A fitter lying under a wash basin clamps a tap to the deck with this piece, by hand and without a tool.

- It runs on the tap's G1/2 shank, which ends 40.5 mm below the tap's foot. At least 8 mm of shank must stay free for the hose's nut.
- The deck is 1 to 18 mm thick, with a hole of 25 to 30 mm; a washer above it takes 0.85 mm.
- A 24.5 mm spigot under the foot reaches 3.5 mm down, so it comes out below a thin deck.
- A 200 N load on the spout, 91 mm out, tips the foot about its front edge, 19 mm out, and pulls on this piece with about 750 N.
- Splashes, condensation and cleaning agents reach it.
- 100,000 a year, at the lowest cost that holds.

Polypropylene does not corrode, and moulding gives flange, hub and finger grips in one shot. The thread is tapped afterwards, so the mould needs only a plain pin.

The flange is 41.5 mm across, which leaves about 4.7 mm of flat face bearing all round a 30 mm hole when centred, and 2 mm at the narrowest when the spigot touches the hole's edge. A cup 25.4 mm wide and 3.1 mm deep in its top face takes the spigot: under a 1 mm deck that reaches 1.65 mm past. About 9 mm of thread remains below the cup. Pulled with 750 N, it shears at about 750 / (π × 20 × 9 / 2) = 2.7 MPa, which is modest for this plastic, though creep needs a test.

At 13 mm high, the nut leaves 8.6 mm of shank under the thickest deck. Four ribs reach 20 mm from the axis, for fingers to push on. The flange is hollow underneath and its wall is 2.6 mm, to limit sink marks and warping.

The model, in FreeCAD:

```python
"""Backnut."""

import FreeCAD as App
import Part
from FreeCAD import Vector
from math import atan2, cos, radians, sin, sqrt, tan

G_HALF = 20.955
G_MINOR = 18.6
NUT_D, NUT_RIM_H, NUT_EDGE, NUT_H, NUT_HUB_R = 41.5, 5, 1, 13, 13
RIBS = 4
RIB_T = 3
RIB_REACH = 20
NUT_WALL, NUT_DRAFT, NUT_ROOT = 2.6, 1, 0.8
NUT_CUP_R, NUT_CUP_H = 12.7, 3.1  # takes the spigot under a thin deck
bore = G_HALF

r, under_cup, lean = NUT_D / 2, NUT_CUP_H + 2 * NUT_WALL, tan(radians(NUT_DRAFT))


def on_rib(i, x, y, z):
    """A point given along and across rib i."""
    a = radians(360 / RIBS * i)
    return Vector(x * cos(a) - y * sin(a), x * sin(a) + y * cos(a), z)


def revolved(points):
    """A solid turned about Z from (radius, height) points."""
    profile = Part.makePolygon([Vector(x, 0, z) for x, z in points + points[:1]])
    return Part.Face(profile).revolve(Vector(0, 0, 0), Vector(0, 0, 1), 360)


# hub and grip ribs
side = RIB_T / 2
tip = RIB_REACH - side
root_y = side + NUT_EDGE  # centre of the fillet between rib and hub
root_x = sqrt((NUT_HUB_R + NUT_EDGE) ** 2 - root_y**2)
root_a = radians(225) + atan2(root_y, root_x) / 2  # towards the middle of that fillet


def grip_outline(z, inset):
    """The outline of hub and ribs at height z, drawn in by the draft."""
    s = side - inset
    hub_r = NUT_HUB_R - inset
    root_r = NUT_EDGE + inset
    k = hub_r / (NUT_HUB_R + NUT_EDGE)
    hub_x, hub_y = k * root_x, k * root_y  # where the fillet meets the hub
    mid_x, mid_y = root_x + root_r * cos(root_a), root_y + root_r * sin(root_a)

    edges = []
    for i in range(RIBS):
        start = on_rib(i, root_x, -s, z)
        tip_start = on_rib(i, tip, -s, z)
        tip_end = on_rib(i, tip, s, z)
        root_start = on_rib(i, root_x, s, z)
        hub_start = on_rib(i, hub_x, hub_y, z)
        hub_end = on_rib(i + 1, hub_x, -hub_y, z)
        end = on_rib(i + 1, root_x, -s, z)
        edges += [
            Part.LineSegment(start, tip_start).toShape(),
            Part.Arc(tip_start, on_rib(i, tip + s, 0, z), tip_end).toShape(),
            Part.LineSegment(tip_end, root_start).toShape(),
            Part.Arc(root_start, on_rib(i, mid_x, mid_y, z), hub_start).toShape(),
            Part.Arc(hub_start, on_rib(i + 0.5, hub_r, 0, z), hub_end).toShape(),
            Part.Arc(hub_end, on_rib(i + 1, mid_x, -mid_y, z), end).toShape(),
        ]
    return Part.Wire(edges)


nut = Part.makeLoft(
    [grip_outline(-NUT_WALL, 0), grip_outline(-NUT_H, (NUT_H - NUT_WALL) * lean)],
    True,  # solid
    True,  # ruled
)

# flange with a rim
flange = revolved([
    (0, 0), (r, 0), (r - NUT_RIM_H * lean, -NUT_RIM_H), (r - NUT_WALL + 0.2, -NUT_RIM_H), (r - NUT_WALL, -NUT_WALL),
    (NUT_CUP_R + NUT_WALL, -NUT_WALL), (NUT_HUB_R - 0.5, -under_cup), (0, -under_cup),
])
rim_edges = [e for e in flange.Edges if isinstance(e.Curve, Part.Circle) and e.Curve.Radius > r - 1]
flange = flange.makeFillet(NUT_EDGE, rim_edges)

nut = nut.fuse(flange).removeSplitter()
root_edges = [
    e
    for f in nut.Faces
    if isinstance(f.Surface, Part.Plane) and abs(f.CenterOfMass.z + NUT_WALL) < 0.001
    for e in f.Edges
]
nut = nut.makeFillet(NUT_ROOT, root_edges)

# the spigot's cup, and the thread's lead-in
cup = revolved([
    (0, 0), (NUT_CUP_R + NUT_CUP_H * lean, 0), (NUT_CUP_R, -NUT_CUP_H), (G_HALF / 2 + 0.3, -NUT_CUP_H),
    (G_MINOR / 2, -NUT_CUP_H - 1), (0, -NUT_CUP_H - 1),
])
cup_edges = [e for e in cup.Edges if isinstance(e.Curve, Part.Circle) and abs(e.Curve.Radius - NUT_CUP_R) < 0.01]
cup = cup.makeFillet(NUT_ROOT, cup_edges)
nut = nut.cut(cup)
nut = nut.cut(Part.makeCylinder(bore / 2, NUT_H, Vector(0, 0, -NUT_H)))  # G1/2

result = nut.removeSplitter()
Part.show(result)
```
